A step stool's two side frames can sway sideways, and this member braces them directly beneath the top step, where it must take an estimated 24 N·m at each end and may also be pressed by 1,500 N at mid-span. From a datum at the stool's centre on the step's underside, the inner faces of two 20 mm thick bearers are 301 mm apart, spreading downward by 4.5° each; each has two through mortises, 18 mm wide front to rear and 8 mm high, 19 mm apart and centred 21 mm down. A folding part sweeps a radius of 263 mm about an axis 132 mm ahead of the datum and 283 mm below it, and should be missed by 5 mm or more; 20,000 a year, for dry rooms.

Height gives stiffness, and the sweep limits height. A bar of laminated bamboo 20 mm thick and 40 mm high, set on edge, clears the sweep by about 10 mm. If it carried the 1,500 N alone over its 304 mm, the stress would be 21 MPa, against a strength of about 85 MPa.

The ends have twin tenons lying flat, each 17.8 x 7.8 mm and 19.5 mm long, which stops just short of the bearer's far face. In sway the upper one pulls against the shoulder's lower edge: 24 N·m over 26.5 mm is 0.9 kN, or 2.3 MPa on one tenon's 390 mm² of cheek.

The bar is sawn from moulded strip with its shoulders at 4.5°, and the tenons are routed square to them. Its long edges have a 2 mm radius.

The model, in CadQuery:

```python
"""Top cross rail.

The origin is at the rail's middle, 20 mm below the brief's datum; x runs across the stool, z up.
"""

from math import cos, radians, sin, tan
import cadquery as cq

WIDTH = 455
HEIGHT = 490
STOCK_T = 20  # thickness of side frames, bearers and this rail
SPLAY = 4.5
RAIL_R = 2
TREAD_T = 20
CROSS_H = 40
TENON_T, GLUE_GAP = 8, 0.2
THROUGH_TENON = 19.5
TWIN_AT = 19
TWIN_W, TWIN_PITCH = 18, 19  # twin tenons lie flat, so that their cheeks meet the long grain of the bearer
TOP_UNDER = HEIGHT - TREAD_T
FOOT_Y = WIDTH / 2 - STOCK_T / 2 / cos(radians(SPLAY))


def shoulder_x(z):
    """Distance from the rail's middle to the bearer's inner face, at height z on the rail."""
    inner_face = FOOT_Y - 1.5 * STOCK_T / cos(radians(SPLAY))
    return inner_face - (TOP_UNDER - CROSS_H / 2 + z) * tan(radians(SPLAY))


height = CROSS_H
top, bottom = shoulder_x(height / 2), shoulder_x(-height / 2)

# A bar between two splayed shoulders
bar = (
    cq.Workplane("XZ")
    .polyline([(-bottom, -height / 2), (bottom, -height / 2), (top, height / 2), (-top, height / 2)])
    .close()
    .extrude(STOCK_T / 2, both=True)
    .edges("|X")
    .fillet(RAIL_R)
)

# Twin tenons, square to the shoulder
tenon_z = TWIN_AT - CROSS_H / 2
shoulder = cq.Plane(
    origin=(shoulder_x(tenon_z), 0, tenon_z),
    xDir=(0, 1, 0),
    normal=(cos(radians(SPLAY)), 0, sin(radians(SPLAY))),
)
tenons = (
    cq.Workplane(shoulder)
    .rarray(1, TWIN_PITCH, 1, 2)
    .slot2D(TWIN_W - GLUE_GAP, TENON_T - GLUE_GAP)
    .extrude(THROUGH_TENON)
)

result = bar.union(tenons).union(tenons.mirror("YZ"))
```
